A floor robot charges by standing on two sprung dock contacts. Each touches a metal contact on the robot's underside, which you design. Datum: the bottom cover's outer face, at the centre of its opening; heights go up into the robot, mm.
- The cover is 2.8 thick, its opening 16.8 square.
- The contact face fills most of the opening and stands out below the cover by 0.3 to 0.6.
- Two screw bosses, 5.4 across, at 13 either side of the centre, end at height 5.56. The screws are 2.2 mm with heads 1.8 high, and must stay hidden behind the cover.
- A lead is soldered to the inner side.
- 20 V, 1 A; the dock's contacts slide over it daily, square to the line through the two bosses, on damp, dusty floors.
- Two in each robot, 600,000 a year.

The contact shows outside, while its screws hide inside, so the plate is a hat: a 16 mm square crown in the opening and two brims on the bosses. The crown drops 5.5 mm. That covers the 0.4 by which it stands out, the 2.8 mm cover and the 1.8 mm screw head, which sum to 5.0, and leaves 0.5 free.

At this volume a progressive die makes the part from strip: holes, outline, two rounded edges and four bends in one run. Brass C260 forms well, solders well and carries 1 A with ease at 0.46 mm thickness. The inside radius of the bends equals the thickness, so the metal doesn't crack.

Bare brass would tarnish on damp floors, so the plate is nickel plated, after forming, so that the bends don't crack the coating. The brims reach 16.5 mm from the centre, 2.25 past the edge of their 2.5 mm holes.

The dock's contacts slide on and off across the crown's two unbent edges. Left square and sheared, these would stand 0.4 mm out of the cover, and scrape the contacts or catch on them. So the die also coins a 0.3 mm round along the outer side of both edges, from brim to brim while the strip is flat, and leaves the burr on the inner side. The 0.1 mm that stands out and stays square lies next to the cover; a domed contact meets the round first.

CAD program (FreeCAD, mm):

```python
"""Charging plate. A hat section: its crown shows in the cover's opening, its brims take the screws.
z = 0 is the crown's outer face, 0.4 below the cover's outer face; z goes up into the robot."""

import math
import FreeCAD as App
import Part
from FreeCAD import Vector

SIDES = (-1, 1)  # left, right
SMALL_HOLE = 2.5
PLATE_W = 16
PLATE_T = 0.46
PLATE_RISE = 5.5
PLATE_HOLES = 13
PLATE_BRIM = 16.5
PLATE_EDGE = 0.3  # round coined on the outer side of the two unbent edges, where the dock's contacts slide on


def profile(points, x):
    """A face across the x axis through points (y, z); a third number rounds that square corner."""
    corners = [Vector(x, p[0], p[1]) for p in points]
    arcs = []
    for k, corner in enumerate(corners):
        r = points[k][2] if len(points[k]) > 2 else 0
        back = (corners[k - 1] - corner).normalize() * r
        ahead = (corners[(k + 1) % len(corners)] - corner).normalize() * r
        middle = corner + (back + ahead) * (1 - math.sqrt(0.5))
        arcs.append((corner + back, middle, corner + ahead, r))
    edges = []
    for (start, middle, end, r), following in zip(arcs, arcs[1:] + arcs[:1]):
        if r:
            edges.append(Part.Arc(start, middle, end).toShape())
        edges.append(Part.LineSegment(end, following[0]).toShape())
    return Part.Face(Part.Wire(edges))


half, brim, r = PLATE_W / 2, PLATE_BRIM, PLATE_T
outer = [(-brim, PLATE_RISE), (-half, PLATE_RISE, r), (-half, 0, r + PLATE_T), (half, 0, r + PLATE_T), (half, PLATE_RISE, r), (brim, PLATE_RISE)]
inner = [(brim, PLATE_RISE + PLATE_T), (half - PLATE_T, PLATE_RISE + PLATE_T, r + PLATE_T), (half - PLATE_T, PLATE_T, r), (PLATE_T - half, PLATE_T, r), (PLATE_T - half, PLATE_RISE + PLATE_T, r + PLATE_T), (-brim, PLATE_RISE + PLATE_T)]

plate = profile(outer + inner, -half).extrude(Vector(PLATE_W, 0, 0))
plate = plate.cut([Part.makeCylinder(SMALL_HOLE / 2, 2 * PLATE_RISE, Vector(0, s * PLATE_HOLES, 0)) for s in SIDES])
crown_edges = [e for e in plate.Edges if abs(e.CenterOfMass.z) < 1e-4 and abs(abs(e.CenterOfMass.x) - half) < 1e-4]
plate = plate.makeFillet(PLATE_EDGE, crown_edges)  # it runs on round the bends, to the brims' ends

result = plate
Part.show(result)
```
